72 perforated trays for photomask pods hang in a nitrogen cabinet, in three columns. Each tray hangs by slots on four 4 mm pins, and posts carry the pins.

- Two rows of four posts, at 300 mm pitch across; a tray is 271 mm wide and needs 4 mm of play
- 1493.5 mm between floor and roof, and welded to both
- Pins stand out 10 mm to the left and right. Heights over the floor: twelve from 22 mm and twelve from 784.5 mm, all in steps of 56 mm
- The front and rear pins of a tray are level; the tray's slots give it its backward lean
- At most 5 N from each tray on a pin, so a rear post between two columns carries 24 x 2 x 5 = 240 N
- Clean gas sweeps the rack; the shell is washed after welding, and no water may stay inside
- Made for 120 cabinets a year, 960 in all

At 300 mm pitch, a 271 mm tray with 4 mm of play leaves 25 mm for the post. That is a stock size of square tube in 304, so the post is sawn, drilled and slotted, with no folding. With a 1.2 mm wall it has about 102 mm² of metal left at a pin's holes, and 240 N gives only 2 MPa.

Each pin passes through both side walls by a 4 mm hole and is pressed in. Between two columns one pin serves the trays on both sides, and there are no runners to trap dirt. Front and rear pins are level, so one drilling pattern fits all eight posts.

The tube is 1493.3 mm long, 0.2 mm short of the chamber's height, so it goes in before it is welded.

Welding closes both ends and the pins fill their holes. Wash water that got in would be trapped, so the rear wall has a 4 mm hole 4 mm from each end. The lower one drains, and the upper one lets gas in. A slot 4 mm wide opens the lower hole down to the tube's end. Without it the hole's edge would lie 2 mm over the floor, and about 1 ml of water would stay in each post. The weld to the floor leaves the slot free.

The part in CadQuery (millimetres):

```python
"""Post."""

import cadquery as cq

SHEET = 1.5
SEAM = 0.2  # gap in a corner that is welded shut
BASE_Z, BODY_H = 105, 1540
END_RAIL = 45
MID_RAIL = 75
FLOOR_Z, MID_Z, ROOF_Z = BASE_Z + END_RAIL, BASE_Z + BODY_H / 2, BASE_Z + BODY_H
CHAMBER_H = ROOF_Z - SHEET - FLOOR_Z
POST = 25
POST_WALL = 1.2
POST_R = 2
VENT_D, VENT_Z = 4, 4  # at the weld of each end, so that a tube drains and is swept
LEVELS = 12
TRAY_PITCH = 56
POST_L = CHAMBER_H - SEAM
TRAY_SILL = 18
TRAY_ZS = [sill + TRAY_SILL + i * TRAY_PITCH for sill in (FLOOR_Z, MID_Z + MID_RAIL / 2) for i in range(LEVELS)]
TRAY_PIN = 4
TRAY_PIN_Z = 4


def square_bar(length, side, radius):
    return cq.Workplane("XY").rect(side, side).extrude(length).edges("|Z").fillet(radius)


def square_tube(length):
    bore = square_bar(length, POST - 2 * POST_WALL, POST_R - POST_WALL)
    return square_bar(length, POST, POST_R).cut(bore)


def vented_tube(length):
    vents = (  # drain and vent
        cq.Workplane("XZ", origin=(0, POST / 2, 0))
        .slot2D(2 * VENT_Z + VENT_D, VENT_D, 90)  # open down to the tube's end; the weld leaves it free
        .pushPoints([(0, length - VENT_Z)])
        .circle(VENT_D / 2)
        .extrude(2 * POST_WALL)
    )
    return square_tube(length).cut(vents)


pin_holes = (
    cq.Workplane("YZ")
    .pushPoints([(0, z + TRAY_PIN_Z - FLOOR_Z) for z in TRAY_ZS])
    .circle(TRAY_PIN / 2)
    .extrude(POST, both=True)
)
post = vented_tube(POST_L).cut(pin_holes)

result = post
```
